An M8 screw sets the preload of a compression spring in a square tube, 26 mm inside. Between the screw's tip and the spring we need a part that passes on the force and keeps both centred. Take the spring's end face as datum. The spring is 24 mm outside and 18 mm inside, and is pressed to 58 mm at its shortest; a rod reaches 30 mm into it from the far end. The force is 333 N at most. The screw turns against the part under load, and moves it along the tube by 10 mm in use and 40 mm when the spring is let down. The tube is not sealed against damp. The yearly number is 1,000.

The screw's tip, about 6.4 mm across, presses with 333 / 32 = 10 MPa while it turns. That is light work for 6061-T6, turned and then anodised against damp.

The flange is 25 mm across, so it covers the spring's whole end and slides in the tube with 0.5 mm a side. It is 5 mm thick. Its back has a pocket 8.5 mm wide and 3 mm deep, which keeps the screw's tip on centre.

On the other side a 16 mm guide enters the spring by 10 mm, with 1 mm of room all round and a 2 mm chamfer to find the coil. At the shortest spring it stays 58 − 30 − 10 = 18 mm from the rod. Guide and flange are one solid piece, with 12 mm of metal in front of the screw.

The part in FreeCAD (millimetres):

```python
"""Spring seat. z = 0 is the flange's back, on the screw's side; the spring's end face is at z = 5, and the guide points to +z."""

import FreeCAD as App
import Part
from FreeCAD import Vector

LINK_W = 30
LINK_WALL = 2
ROD_D = 16
SEAT_T, SEAT_L, SEAT_POCKET = 5, 10, 3
FORCE_SCREW = 8
LEAD = 0.3
LINK_IN = LINK_W / 2 - LINK_WALL


def chamfered(profile):
    points = []
    for k, (d, z, *edge) in enumerate(profile):
        for near in (profile[k - 1], profile[(k + 1) % len(profile)]) if edge else ():
            way = Vector((near[0] - d) / 2, near[1] - z, 0).normalize() * edge[0]
            points.append((d + 2 * way.x, z + way.y))
        points += [] if edge else [(d, z)]
    return points


SEAT_D, SEAT_BORE = 2 * LINK_IN - 1, FORCE_SCREW + 0.5
SEAT = [(SEAT_BORE, 0, LEAD), (SEAT_D, 0, 0.5), (SEAT_D, SEAT_T), (ROD_D, SEAT_T), (ROD_D, SEAT_T + SEAT_L, 2), (0, SEAT_T + SEAT_L), (0, SEAT_POCKET), (SEAT_BORE, SEAT_POCKET)]

points = [Vector(d / 2, 0, z) for d, z in chamfered(SEAT)]
face = Part.Face(Part.makePolygon(points + points[:1]))

result = face.revolve(Vector(0, 0, 0), Vector(0, 0, 1), 360)
Part.show(result)
```
